Lower half of a small motor gearbox, five per clock, 150,000 a year; indoors, greased. Datum: output axis, z 0 at the joint with the cover.

- Cover's rooms at the joint: Ø23.8 about the output, Ø14 about the wheel, 20.2 wide for the motor.
- Motor: Ø20.1, 15.1 over flats, x 21 to 46 on y −3; worm Ø7, x 9 to 19; end bosses Ø6.15×1.7 and Ø9.9×2.3; two tags, 1.6 wide and 0.3 thick, stand 3.2 out of the end at x 46, at y −10 and 4, z 0.
- Wheel axle: Ø2×16 at (12.0,6.0), centred on z 0; the wheel reaches down to z −2.
- Sensor: 11×12×2.1 about the output axis, base at z −7.6, legs toward −y.
- Output shaft: its Ø3 end runs in this part down to z −8.85, with about 4 N.
- Cover screws: 2 mm, at (14.5,−10.8) and (43,10.8).
- Mounting posts: Ø5, for 2.6 mm screws, at (26,11.5) and (−11.7,−11.7), meeting z −2.4 or z 0.

The output slips at 60 mN m.

Splitting the box through the motor's axis lets every part drop in from above, so the case is an open tray with no slides. It is moulded in ABS with 1.4 mm walls and a floor from z −7.6 to −9. The rooms have 1° of draft.

Half-round seats hold the motor by its two bosses. A fence 1.5 mm high grips the sensor by 0.06 mm, and a notch in the rim lets its leads out. The output shaft's end runs in a 3.12 mm bore through the floor; with 4 N on it, plain ABS and grease will do.

The axle stands in a blind hole in a 4.8 mm post. The post ends 0.15 mm under the wheel and keeps it at its height. For draft the hole opens from 2.01 mm at its foot to 2.13 mm at the post's top, so the axle is held at its foot and in the cover, not close under the wheel. That will do: with some 8 N on it when the output slips, a 2 mm steel pin bends by less than 0.01 mm between the two.

Two lugs, 2.4 mm thick, take the mounting screws. The ears for the cover's screws spread to 7.5 mm where they join the wall, because a bare boss would hang on a narrow neck.

The part in CadQuery (millimetres):

```python
"""Gearbox case."""

from math import radians, sqrt, tan
import cadquery as cq

X = cq.Vector(1, 0, 0)
Z = cq.Vector(0, 0, 1)
SIDES = (-1, 1)
WALL, RIB, DRAFT, FINE_DRAFT = 2, 1.2, 1, 0.6
GAP = 0.15
FINE_PLAY = 0.12
GRIP = 0.06
BOSS = 5.2
CLEAR = 2.8
SMALL_PILOT = 1.6
FINE = 0.5
WORM_D = 6
WHEEL_TEETH = 24
STEP_TEETH = 10
OUTPUT_TEETH = 44
BOX_WALL, BOX_H, CHAMBER_D, WHEEL_ROOM_D = 1.4, 9, 23.8, 14
MOTOR_X = 21
MOTOR_Y = -3
MOTOR_D = 20.1
MOTOR_L = 25
MOTOR_TAB = 7
MOTOR_NOSE, MOTOR_TAIL = (6.15, 1.7), (9.9, 2.3)  # diameter and length of the two bosses of a 130 motor
AXLE_Y = MOTOR_Y + (WORM_D + FINE * WHEEL_TEETH) / 2
STEP_CENTRES = FINE * (STEP_TEETH + OUTPUT_TEETH) / 2 - 0.1  # short by what the bearings' play opens them under load
AXLE_X = sqrt(STEP_CENTRES**2 - AXLE_Y**2)
BOX_SCREWS, BOX_LUGS, LUG_T = [(14.5, -10.8), (43, 10.8)], [(26, 11.5), (-11.7, -11.7)], 2.4
BOX_BOSS, BOX_WEB = 5, (8.6, 3.2)  # a closing boss, and the width and reach of the web that ties it to the wall
SENSOR = (11, 12, 2.1)
BOX_FLOOR = BOX_H - BOX_WALL
AXLE_L = 16


def slope(angle):
    return tan(radians(angle))


def post(at, d, length, way=Z, draft=0):
    """A round post or hole from `at` along `way`, narrowing by its draft."""
    if draft:
        return cq.Solid.makeCone(d / 2, d / 2 - length * slope(draft), length, cq.Vector(*at), way)
    return cq.Solid.makeCylinder(d / 2, length, cq.Vector(*at), way)


def pilot(at, depth, way, d):
    """The cored hole for a tapping screw, d across in the middle of its thread."""
    return post(at, d + 0.08, depth, way, FINE_DRAFT)


def block(x, y, depth):
    """A block between the limits x and y, from the parting plane down, narrowing by its draft."""
    width, length = abs(x[1] - x[0]), abs(y[1] - y[0])
    inset = 2 * depth * slope(DRAFT)
    return (
        cq.Workplane("XY", origin=(sum(x) / 2, sum(y) / 2, 0))
        .rect(width, length)
        .workplane(offset=-depth)
        .rect(width - inset, length - inset)
        .loft(ruled=True)
    )


def lead_in(at, d, way):
    """The chamfer at the mouth of a bore that runs along `way`."""
    return post(at, d + 0.6, 0.4, way, 45)


def gearbox_rooms(grow):
    """Output chamber, wheel room, worm room and motor room, each grown by a wall."""
    depth = BOX_FLOOR + grow
    motor_half = MOTOR_D / 2 + 0.05 + grow
    return (
        cq.Workplane(obj=post((0, 0, 0), CHAMBER_D + 2 * grow, depth, -Z, DRAFT))
        .union(post((AXLE_X, AXLE_Y, 0), WHEEL_ROOM_D + 2 * grow, depth, -Z, DRAFT))
        .union(block((5, MOTOR_X - 1.5 + grow), (MOTOR_Y - 4.2 - grow, AXLE_Y + grow), depth))
        .union(block((MOTOR_X - GAP - grow, MOTOR_X + MOTOR_L + GAP + grow), (MOTOR_Y - motor_half, MOTOR_Y + motor_half), depth))
    )


case = gearbox_rooms(BOX_WALL)

# the two ears for the closing screws, each spreading into the wall
width, reach = BOX_WEB
for x, y in BOX_SCREWS:
    wall = y - reach * y / abs(y)
    web = (
        cq.Workplane("XY")
        .polyline([(x - BOX_BOSS / 2, y), (x + BOX_BOSS / 2, y), (x + width / 2, wall), (x - width / 2, wall)])
        .close()
        .extrude(-WALL)
    )
    case = (
        case.union(post((x, y, 0), BOX_BOSS, WALL, -Z))
        .union(web)
        .union(post((x, y, 0), BOX_BOSS - 0.1, BOX_H, -Z, DRAFT))
        .union(block((x - 1.5, x + 1.5), (y, wall), BOX_H))
    )

(x0, y0), (x1, y1) = BOX_LUGS
lug_w = BOSS + 0.2
case = case.union(cq.Workplane("XY").center(x0, y0 - 2).slot2D(4 + lug_w, lug_w, 90).extrude(-LUG_T))
case = case.union(cq.Workplane("XY").center(x1 + 2, y1 + 2).slot2D(4 * sqrt(2) + lug_w, lug_w, 45).extrude(-LUG_T))

case = case.cut(gearbox_rooms(0))

# half-round seats for the motor's two bosses, and a notch for each of its tags
rear = MOTOR_X + MOTOR_L
tags = cq.Workplane("XY").pushPoints([(rear + 1, MOTOR_Y + s * MOTOR_TAB) for s in SIDES]).box(4, 2.4, 2)
sensor_notch = cq.Workplane("XY").box(2.6, 3, 3).translate((0, -CHAMBER_D / 2 - 0.5, -1.5))
case = (
    case.cut(post((MOTOR_X, MOTOR_Y, 0), MOTOR_NOSE[0] + 0.1, 2.5, -X))
    .cut(post((rear, MOTOR_Y, 0), MOTOR_TAIL[0] + 0.1, 3, X))
    .cut(tags)
    .cut(sensor_notch)
)

case = case.union(post((AXLE_X, AXLE_Y, -BOX_FLOOR), 4.8, BOX_FLOOR - 2 - GAP, Z, DRAFT))

# a fence that grips the position sensor
fence = (
    cq.Workplane("XY", origin=(0, 0, -BOX_FLOOR))
    .rect(SENSOR[0] + 2 * RIB, SENSOR[1] + 2 * RIB)
    .rect(SENSOR[0] - GRIP, SENSOR[1] - GRIP)
    .extrude(1.5)
)
case = case.union(fence)

holes = [((0, 0), 3 + FINE_PLAY), *((p, CLEAR) for p in BOX_LUGS)]
for p, d in holes:
    case = case.cut(post((*p, 0), d, BOX_H, -Z))
case = case.cut(post((AXLE_X, AXLE_Y, -AXLE_L / 2), 2.01, AXLE_L / 2, Z, -FINE_DRAFT))
for p in BOX_SCREWS:
    case = case.cut(pilot((*p, 0), BOX_H - 1.5, -Z, SMALL_PILOT))
case = case.cut(lead_in((AXLE_X, AXLE_Y, -2 - GAP), 2.1, -Z)).cut(lead_in((0, 0, -BOX_FLOOR), 3 + FINE_PLAY, -Z))

result = case
```
